Driven by a 9.5 mm screw 12.5 mm above a pump's deck, this block pushes two syringe plungers with 167 N each, 32 mm either side of the screw and 26.5 to 44.2 mm up, a couple of 10.6 N·m. It slides on two 6 mm rods, 48.5 mm either side and 27 mm up, in four bushes 8 mm across and 10 mm long, with 120 mm of travel in a gap of 170.4 mm. It houses a steel nut carrier 14.8 mm thick that slides 3.5 mm rearward across the screw, with a beam 34 to 46 mm up, from 38.5 mm before the screw to 26 mm behind it, a rear leg down to 5 mm, and an 8 mm neck through the top, centred 27.5 mm before the screw; a fixed finger tab stands on top, a later version needs end brackets, and 1,000 are needed yearly.

The couple decides the length. In a block 25 mm long, bushes at both faces have centres 15 mm apart, so each end takes 10,600 / 15 = 707 N. That is 353 N a bush, or 5.9 MPa on 6 × 10 mm. Travel is still 145 mm.

I mill it from 6061 aluminium and hard anodise it, because the steel carrier rubs in its pocket. The pocket opens away from the plungers, where a plate closes it. It is 15 mm deep, which gives the carrier 0.2 mm of play, and 7 mm of metal remains behind the pushing face. Its 3.4 mm corners suit a 6 mm cutter. Its walls also stop the carrier at both ends of its stroke.

The face is 114 mm wide and reaches 54 mm above the deck, so every plunger axis lands on it. The fixed tab is screwed from below, and M4 holes in both ends await the brackets.

The model, in build123d:

```python
"""Pusher block."""

from math import radians, tan
from build123d import *

BLOCK_W = 114
BEVEL = 2.5
BREAK = 0.6
ROD_Y = 48.5
ROD_Z = 27
RODS = [(-ROD_Y, ROD_Z), (ROD_Y, ROD_Z)]
SCREW_Z = 12.5
PUSHER_L = 25
PUSHER_LOW = 2
PUSHER_TOP = 54
TAB_X = -14.5
MOVING_TAB_Y = -26
FIXED_TAB_Y = 12.5
PAIR, TAB_HOLE_Y = (-3.5, 3.5), -1.5  # screws of the tabs and the half nut
BRACKET_HOLE, SPARE_HOLE, PASS_HOLE = (-8, 40), (-19.5, 15), (35, 18)  # for the fittings of sister models
BUSH_D = 8
LID_T, LID_W, LID_TOP, SCREW_PASS = 3, 86, 51, 11
LID_SCREWS = [(-36, 9), (-36, 28), (-12, 9), (36, 9), (36, 44)]
CARRIER_T, SLIDE_PLAY, RELEASE, CUTTER_R, CHAMBER_Y = 14.8, 0.1, 3.5, 3.4, -7  # pocket and thread run in PTFE grease
BEAM_FRONT = -38.5
BEAM_LOW = 34
BEAM_TOP = 46
LEG_LOW = 5
LEG_BACK = 26
NECK_W = 8
NECK_Y = MOVING_TAB_Y + TAB_HOLE_Y
POCKET_X = TAB_X + CARRIER_T / 2 + SLIDE_PLAY
GRIP = 4.5
TAPPED = {3: (7, 9), 4: (10, 12.5), 6: (10, 13)}  # blind holes: depth of thread and of tap drill
TAP_DRILL, CLEAR = {2.5: 2.05, 3: 2.5, 4: 3.3, 6: 5}, {2.5: 2.9, 3: 3.4, 4: 4.5, 6: 6.6}
HEAD_BORE = 6
UP = (0, 0, 1)
DOWN = (0, 0, -1)
LEFT = (-1, 0, 0)
RIGHT = (1, 0, 0)
FRONT = (0, -1, 0)


def at(x, y, z, way=UP):
    """A place whose z axis points the given way."""
    return Plane((x, y, z), z_dir=way).location


def rounded(corners):
    """A polygon; a third number rounds that corner."""
    with BuildSketch() as shape:
        Polygon(*[c[:2] for c in corners], align=None)
        for x, y, r in (c for c in corners if len(c) == 3):
            fillet(shape.vertices().sort_by_distance((x, y, 0))[0], r)
    return shape.sketch


def turned(profile):
    """A round body from its (radius, z) corners."""
    with BuildPart() as body:
        with BuildSketch(Plane.XZ):
            add(rounded(profile))
        revolve(axis=Axis.Z)
    return body.part


def blind_hole(d, drill, depth, drilled):
    """A hole that is tapped or reamed to d, with the drill's point below."""
    return turned([(0, 0), (0, -drilled - drill / 2 / tan(radians(70))), (drill / 2, -drilled), (drill / 2, -depth), (d / 2, -depth), (d / 2, 0)])


def tapped(d):
    return blind_hole(d, TAP_DRILL[d], *TAPPED[d])


def block_section(low, top):
    half = BLOCK_W / 2
    return rounded([(-half, low), (half, low), (half, top - BEVEL), (half - BEVEL, top), (BEVEL - half, top), (-half, top - BEVEL)])


def pocket_outline():
    nose, front, back, end = BEAM_FRONT - CUTTER_R, NECK_Y - NECK_W / 2, NECK_Y + NECK_W / 2 + RELEASE + 0.3, LEG_BACK + RELEASE
    low, beam, top, r = LEG_LOW - SLIDE_PLAY, BEAM_LOW - SLIDE_PLAY, BEAM_TOP + SLIDE_PLAY, CUTTER_R
    return rounded([(nose, beam, r), (CHAMBER_Y, beam, r), (CHAMBER_Y, low, r), (end, low, r), (end, top, r), (back, top, r),
                    (back, PUSHER_TOP + 5, r), (front, PUSHER_TOP + 5, r), (front, top, r), (nose, top, r)])


def lid_outline(play, low):
    half, top = LID_W / 2 - play, LID_TOP - play
    return rounded([(-half, low), (half, low), (half, top, 5.5), (-half, top, 5.5)])


with BuildPart() as block:
    with BuildSketch(Plane.YZ):
        add(block_section(PUSHER_LOW, PUSHER_TOP))
    extrude(amount=-PUSHER_L)
    chamfer(block.faces().sort_by(Axis.X)[-1].edges(), BREAK)
    with BuildSketch(Plane.YZ.offset(-PUSHER_L)):
        add(lid_outline(0, 0))
    extrude(amount=LID_T, mode=Mode.SUBTRACT)
    with BuildSketch(Plane.YZ.offset(POCKET_X)):
        add(pocket_outline())
    extrude(amount=-PUSHER_L, mode=Mode.SUBTRACT)
    with Locations(*[at(0, y, z, RIGHT) for y, z in RODS]):
        Hole(BUSH_D / 2)
    with Locations(at(0, 0, SCREW_Z, RIGHT)):
        Hole(SCREW_PASS / 2)
    with Locations(at(0, *PASS_HOLE, RIGHT)):
        Hole(CLEAR[4] / 2)
    with Locations(*[at(TAB_X + x, FIXED_TAB_Y - TAB_HOLE_Y, 0, DOWN) for x in PAIR]):
        CounterBoreHole(CLEAR[3] / 2, HEAD_BORE / 2, PUSHER_TOP - GRIP)
    with Locations(*[at(LID_T - PUSHER_L, y, z, LEFT) for y, z in LID_SCREWS], at(SPARE_HOLE[0], -BLOCK_W / 2, SPARE_HOLE[1], FRONT)):
        add(tapped(3), mode=Mode.SUBTRACT)
    with Locations(*[at(BRACKET_HOLE[0], s * BLOCK_W / 2, BRACKET_HOLE[1], (0, s, 0)) for s in (-1, 1)]):
        add(tapped(4), mode=Mode.SUBTRACT)

result = block.part
```
